The encoders of a welding robot live on two cells when the power is off, and those cells must be changed from outside. The cells sit on a circuit board of 104 × 60 mm, which is to hang on the inside of this door, 10 mm from it, on posts with M3 studs at 94 × 50 mm. The opening in the base's connector box measures 112 × 68 mm; around its centre the box has four M5 threads at 124 × 82 mm, on a flat face. Board and cells are light, but spatter and dust strike the outside. Make 500 a year.

A door that carries the board brings the cells out with it, and the board passes the opening with 4 mm to spare all round.

The door is a flat plate of DC01 steel, laser cut and painted. Steel stands up to spatter. At 136 × 94 mm it laps the box by 12 mm at the sides and 13 mm above and below, which covers the M5 threads. Corners have a 6 mm radius.

The thickness is 3 mm because the posts screw into the plate itself: four M3 threads then have one diameter of engagement, enough for a light board. They are drilled and tapped in a jig. The fixing holes are 5.5 mm.

CAD program (build123d, mm):

```python
"""Battery door."""

import math
from collections import namedtuple
from build123d import *

def tan(a):
    return math.tan(math.radians(a))


def grid(w, h):
    return [(w / 2, h / 2), (-w / 2, h / 2), (-w / 2, -h / 2), (w / 2, -h / 2)]


def top(z, x=0, y=0):
    return Plane((x, y, z), (1, 0, 0), (0, 0, 1))


def oblong(w, h, r, x=0, y=0):
    """An outline is a row of arcs (x, y, radius), anticlockwise, joined by tangents; a hollow arc has a negative radius."""
    return [(x + u, y + v, r) for u, v in dict.fromkeys(grid(w - 2 * r, h - 2 * r))]


STOCK = 3
LEAD_IN = 0.5
DRILL_POINT = 140
Cut = namedtuple("Cut", "kind plane at d depth open over fit through outline pitch point", defaults=(0, 0, 0, 0, False, False, None, 0, DRILL_POINT))
PITCH = {2.5: 0.45, 3: 0.5, 4: 0.7, 5: 0.8, 6: 1, 8: 1.25, 10: 1.5, 12: 1.75, 14: 2}
CLEAR = {3: 3.4, 4: 4.5, 5: 5.5, 6: 6.6, 8: 9, 10: 11, 14: 15.5}


def tapped(plane, at, d, depth, through=False, pitch=0, over=0):
    return Cut("tap", plane, at, d, depth, over=over, through=through, pitch=pitch or PITCH[d])


PLATE_THICK = 3
DOOR_SIZE = (136, 94)
DOOR_SCREWS = grid(124, 82)
BOARD_SCREWS = grid(94, 50)
DOOR_JIG = dict(board=tapped(top(PLATE_THICK), BOARD_SCREWS, 3, PLATE_THICK, through=True))


def tangents(arcs, inset=0):
    """For each arc of an outline: where it begins, its middle, where it ends, its centre and its radius."""
    arcs = [(x, y, r - inset) for x, y, r in arcs]
    ways = [math.atan2(b[1] - a[1], b[0] - a[0]) + math.asin((a[2] - b[2]) / math.dist(a[:2], b[:2])) for a, b in zip(arcs, arcs[1:] + arcs[:1])]
    found = []
    for (x, y, r), come, go in zip(arcs, ways[-1:] + ways, ways):
        turn = (go - come) % math.tau if r > 0 else -((come - go) % math.tau)
        found.append((*[(x + r * math.sin(w), y - r * math.cos(w)) for w in (come, come + turn / 2, go)], (x, y), r))
    return found


def contour(arcs, plane=Plane.XY, inset=0):
    corners = tangents(arcs, inset)
    with BuildSketch(plane) as sketch:
        with BuildLine():
            for here, following in zip(corners, corners[1:] + corners[:1]):
                ThreePointArc(*here[:3])
                Line(here[2], following[0])
        make_face()
    return sketch.sketch


def polygon(points, plane=Plane.XZ):
    with BuildSketch(plane) as sketch:
        with BuildLine():
            Polyline(*points, close=True)
        make_face()
    return sketch.sketch


def rod(plane, d, start, end, end_d=None):
    """A round bar or cone on the plane's normal."""
    if end_d is None:
        return Solid.make_cylinder(d / 2, end - start, plane.offset(start))
    return Solid.make_cone(d / 2, end_d / 2, end - start, plane.offset(start))


def block(x0, x1, y0, y1, z0, z1):
    return Solid.make_box(x1 - x0, y1 - y0, z1 - z0, Plane((x0, y0, z0)))


def drill_depth(cut):
    """The full-diameter depth of the drill ahead of a tap."""
    return cut.depth + (0 if cut.through else 2 * cut.pitch)


def removed(cut):
    """What one machined feature takes away."""
    if cut.kind == "flat":
        w, h = cut.outline
        return [cut.plane.location * block(-w / 2, w / 2, -h / 2, h / 2, 0, cut.over)]
    if cut.kind == "pocket":
        return [Solid.extrude(contour(cut.outline, cut.plane.offset(-cut.depth)).face(), cut.plane.z_dir * (cut.depth + cut.over))]
    if cut.kind == "tick":
        slots = [contour([(*p, r) for p in cut.outline], cut.plane.offset(z)).wire() for r, z in ((0.05, 0.05 - cut.depth), (2 * cut.depth, cut.depth))]
        return [Solid.make_loft(slots, ruled=True)]
    if cut.kind == "edge":
        corners = tangents(cut.outline)
        path = [edge for here, following in zip(corners, corners[1:] + corners[:1]) for edge in (Edge.make_three_point_arc(*here[:3]), Edge.make_line(here[2], following[0]))]
        start, along = path[1] @ 0, path[1] % 0
        wedge = polygon([(-cut.depth, 0), (cut.depth, -2 * cut.depth), (cut.depth, 0)], Plane(start, along.cross(Vector(0, 0, 1)), -along))
        return [cut.plane.location * Solid.sweep(wedge.face(), Wire(path[1:] + path[:1] if cut.through else path[1:-2]))]
    r, low, high = cut.d / 2, -cut.depth, cut.over
    if cut.kind == "backface":
        low, high = low - STOCK - 1, low
    if cut.kind == "spigot":
        points = [(r, low), (cut.open / 2, low), (cut.open / 2, 0), (r - LEAD_IN, 0), (r, -LEAD_IN)]
    elif cut.kind in ("rim", "mouth"):
        out = cut.depth if cut.kind == "rim" else -cut.depth
        points = [(r - out, 0), (r + out, 2 * low), (r + out, 0)]
    elif cut.kind == "groove":
        points = [(cut.open / 2, low), (r, low), (r, 0), (cut.open / 2, 0)]
    elif cut.kind == "seat" and cut.fit and not cut.through:
        points = [(0, low), (r, low), (r, -LEAD_IN), (r + LEAD_IN, 0), (0, 0)]
    elif cut.kind == "tap" and not cut.through:
        core, end = round(cut.d - cut.pitch + 0.01, 1) / 2, -drill_depth(cut)
        points = [(0, end - core / tan(DRILL_POINT / 2)), (core, end), (core, low), (r, low), (r, high), (0, high)]
    elif cut.kind == "hole" and not cut.through:
        points = [(0, low - r / tan(cut.point / 2)), (r, low), (r, high), (0, high)]
    else:
        points = [(0, low), (r, low), (r, high), (0, high)]
    tool = Solid.revolve(polygon(points).face(), 360, Axis.Z)
    return [cut.plane.location * Pos(x, y) * tool for x, y in cut.at]


def machine(*tables):
    """Cuts the listed faces, seats, pockets and holes into the part that is being built."""
    for table in tables:
        for cut in table.values():
            add(removed(cut), mode=Mode.SUBTRACT, clean=False)


def pierce(plane, at, d, start, end):
    add([rod(Plane(plane.location * Pos(*p)), d, start, end) for p in at], mode=Mode.SUBTRACT)


def plate(arcs, thickness, holes, *tables, slots=()):
    with BuildPart() as piece:
        extrude(contour(arcs), thickness, dir=(0, 0, 1))
        for at, d in holes:
            pierce(Plane.XY, at, d, 0, thickness)
        for slot in slots:
            extrude(contour(slot), thickness, dir=(0, 0, 1), mode=Mode.SUBTRACT)
        machine(*tables)
    return piece.part


result = plate(oblong(*DOOR_SIZE, 6), PLATE_THICK, [(DOOR_SCREWS, CLEAR[5])], DOOR_JIG)
```
